An exoskeleton's ankle is held by a linear actuator that hangs between two forks, one on the shank and one behind the heel. Design the pin for both ends; 200 are needed a year.

Each fork is 32 mm wide over its cheeks and bored 6 mm. On the shank the cheeks are 6.8 thick and the actuator's rod between them is 18 wide. At the heel they are 8.8 thick and the eye is 14 wide. Side play is 0.2 mm each side. The actuator tilts by a few degrees at every step. With the wearer on the tip of the toe it carries up to 2,470 N. Service staff must be able to take the pin out in a clinic with hand tools, and it sees sweat and cleaning wipes.

Bending decides the material. With half the load on each cheek, the moment is 1,235 × (3.4 + 0.2 + 4.5) = 10,000 N mm on the shank, and the heel end gives the same. On a 5.96 mm pin that is 10,000 / 20.8 = 481 MPa. Mild steel would bend, so I use 42CrMo4 bar, bought quenched and tempered; shear is only 44 MPa.

The pin is turned from bar. A head 10 across and 4 thick stops it on one side. On the other a groove of 5 mm diameter and 0.75 width takes a standard E-clip, which a screwdriver pushes off. The groove begins 32.1 mm from the head, so the clip sits just outside the fork and leaves the pin about 0.15 mm of end play. The end runs on 2.25 mm past the groove and is chamfered to find the second bore. Zinc plating keeps off sweat.

The model, in CadQuery:

```python
"""Actuator pin."""

import cadquery as cq

LEAD_IN = 0.4
PIN_D = 6
CLEVIS_W = 32

r, groove = (PIN_D - 0.04) / 2, -CLEVIS_W - 0.1
pin = (
    cq.Workplane("XZ")
    .polyline([
        (0, 4), (5, 4), (5, 0), (r, 0),
        (r, groove), (2.5, groove), (2.5, groove - 0.75), (r, groove - 0.75),
        (r, groove - 3), (0, groove - 3),
    ])
    .close()
    .revolve(360, (0, 0, 0), (0, 1, 0))
    .faces(">Z or <Z")
    .edges()
    .chamfer(LEAD_IN)
)

result = pin
```
